Each road wheel of a tracked mower turns on two sealed ball bearings, and this part holds them still. Measure from the wheel's middle.

- Bearings: bore 20 mm, width 14 mm, inner faces 41 mm out on each side. Their inner rings must be kept apart at that distance.
- Outside each bearing sits a loose spacer, bore 20 mm, from 55 to 96 mm.
- Two frame plates with 13.5 mm holes hold the ends. They stand 193 mm apart, and a 1 mm shim fills the play. The plates must clamp the spacers and inner rings, not this part.
- Room inside the wheel between the bearings: 40 mm diameter.
- Worst load: 5.6 kN across the wheel, shared by both bearings.
- The wheel must drop out downward once its fasteners are removed.
- Mud and water; 400 a year.

Half the load, 2.8 kN, acts at each bearing, 48 mm from the plate. That bends the 20 mm seat with 134 N m, or 171 MPa. C45 takes this without heat treatment.

A 25 mm middle gives each inner ring a shoulder, so the rings stay 82 mm apart. Beyond the seats the diameter falls to 19.8 mm, so the spacers slide on easily, and the bearings do until their last 14 mm.

The length is 191.2 mm, 0.4 mm short of the spacers at each end. The end bolts therefore pull plates, spacers and rings together before the plates can touch the axle.

Both ends are tapped M12, 28 mm deep. With the bolts out, nothing sticks through the plates and the wheel drops free. The drilled holes end short of the seats and don't weaken them. It is a plain turning job from bar, zinc plated with the seats masked.

The part in CadQuery (millimetres):

```python
"""Wheel axle."""

from math import radians, tan
import cadquery as cq

PITCH = {3: 0.5, 4: 0.7, 5: 0.8, 6: 1, 8: 1.25, 10: 1.5, 12: 1.75}
CORE = {4: 3.3, 5: 4.2, 6: 5, 8: 6.8, 10: 8.5, 12: 10.2}  # tap drills
FRAME_TUBE = (40, 60, 3, 5)
RAIL_X = 430
RAIL_OUT = RAIL_X + FRAME_TUBE[0] / 2
TRACK_X = 556
WHEEL_HALF = 65
DISH = 10
BEARING = (20, 47, 14)  # 6204-2RS
SEAT_OUT = WHEEL_HALF - DISH
SEAT_IN = SEAT_OUT - BEARING[2]
SIDE_T = 10  # side plate
FORK = TRACK_X - RAIL_OUT - SIDE_T  # from the track's middle to the ends of a road wheel's spacers


def tapped_section(d, z, way, deep):
    """Half section of a blind tapped hole, from its point to its mouth at z; way is the sign of z into the piece."""
    r = CORE[d] / 2
    drilled = deep + round(3 * PITCH[d])
    return [
        (0, z + way * (drilled + r * tan(radians(20)))),
        (r, z + way * drilled),
        (r, z + way * deep),
        (d / 2, z + way * deep),
        (d / 2, z),
    ]


AXLE_D = 25
AXLE_SLIP = 19.8
AXLE_TAP = 28
AXLE_SHORT = 0.4


def axle_end(fork):
    """Half section of one end of an axle, from its tapped hole to its middle shoulder."""
    end, seat = fork - AXLE_SHORT, BEARING[0] / 2
    return [
        *tapped_section(12, end, -1, AXLE_TAP),
        (AXLE_SLIP / 2 - 0.8, end),
        (AXLE_SLIP / 2, end - 0.8),
        (AXLE_SLIP / 2, SEAT_OUT + 1),
        (seat, SEAT_OUT),
        (seat, SEAT_IN),
        (AXLE_D / 2, SEAT_IN),
    ]


def axle(outer):
    profile = axle_end(outer) + [(r, -z) for r, z in axle_end(FORK)[::-1]]
    return cq.Workplane("XZ").polyline(profile).close().revolve(360, (0, 0, 0), (0, 1, 0))


result = axle(FORK)
```
